- Front beam of the square base under an outdoor transformer station. It lies on mortar and is lifted with the station.
- Datum: middle of its outer face at ground level; x right, y inward, z up.
- Two side beams meet it squarely at the corners, x ±1,600.
- The house wall stands on it at z 250, y 0 to 33, with door brackets behind it up to y 55. Floor plates and a cable box butt on it at y 80.
- Three 11 kV glands pass at x 689, 854 and 1,019, z 113; their nuts need 115 mm. Six control glands pass at x 1,247, 1,329 and 1,411, z 91 and 141; theirs need 40.
- M6 screws of the gland plates: from (854, 113) at x ±128 and ±255, z −79, and x 0 and ±255, z +79; from (1,329, 116) at x 0 and ±154, z ±70.
- Lifting load: a quarter of 7 t, spread along it.
- 150 a year.

The beam has to seat a wall, stop a floor and let nine cables through, and it is lightly stressed. A quarter of 7 t is 17.2 kN. Over 3.2 m that gives 17.2 × 3.2 / 8 = 6.9 kN m. A 250 × 80 × 10 channel has about 265,000 mm³, so it sees 26 MPa, and plain S235 will do. No rolled channel has this section: the nearest, UPN 240 and 260, are 85 and 90 mm wide, with tapered flanges of 13 and 14 mm. So it is welded from 10 mm plate, a 250 mm web and two 70 mm flanges, with 5 mm fillets inside, clear of the gland plates, and bevelled seams ground flush outside. Then it is sawn to a 45° mitre at each end.

The flanges point outward. The flat back of the web then takes the floor plates and the cable box, and the gland plates lie sheltered between the flanges. The 80 mm upper flange carries the wall and the brackets behind it.

The 115 mm openings lie only 12 mm below mid-height, where each takes about 4% of the bending stiffness. The gland plates' M6 threads are cut straight into the 10 mm web, because nuts behind it would partly lie inside the closed cable box.

The model, in FreeCAD:

```python
"""Front skid channel."""

import FreeCAD as App
import Part
from FreeCAD import Vector

PY = Vector(0, 1, 0)
HALF = 1600
SKID_H, SKID_FLANGE, SKID_WALL = 250, 80, 10
WEB_Y = SKID_FLANGE - SKID_WALL
INNER = HALF - SKID_FLANGE
MV_GLAND = (854, 113, [(x, 0) for x in (-165, 0, 165)], 85, [(x, -79) for x in (-255, -128, 128, 255)] + [(x, 79) for x in (-255, 0, 255)])
PILOT_GLAND = (1329, 116, [(x, z) for x in (-82, 0, 82) for z in (-25, 25)], 20.4, [(x, z) for x in (-154, 0, 154) for z in (-70, 70)])
GLAND_NUT = {20.4: 40, 85: 115}  # room in the web for a gland's lock nut and its socket
OVER = 1  # cutters run past the faces they open


def web_holes(d, x, z, points):
    """Cutters through the web, at points about (x, z)."""
    return [
        Part.makeCylinder(d / 2, SKID_WALL + 2 * OVER, Vector(x + px, WEB_Y - OVER, z + pz), PY)
        for px, pz in points
    ]


def skid_channel(glands=()):
    """Mitred channel, flanges outward; the flange tips lie on y = 0."""
    points = [(-HALF, 0), (HALF, 0), (INNER, SKID_FLANGE), (-INNER, SKID_FLANGE)]
    outline = Part.makePolygon([Vector(x, y, 0) for x, y in points + points[:1]])
    body = Part.Face(outline).extrude(Vector(0, 0, SKID_H))
    channel = body.cut(Part.makeBox(
        2 * (HALF + OVER), WEB_Y + OVER, SKID_H - 2 * SKID_WALL,
        Vector(-HALF - OVER, -OVER, SKID_WALL),
    ))
    holes = []
    for x, z, cables, d, screws in glands:
        holes += web_holes(GLAND_NUT[d], x, z, cables)
        holes += web_holes(6, x, z, screws)
    return channel.cut(holes) if holes else channel


result = skid_channel([MV_GLAND, PILOT_GLAND])
Part.show(result)
```
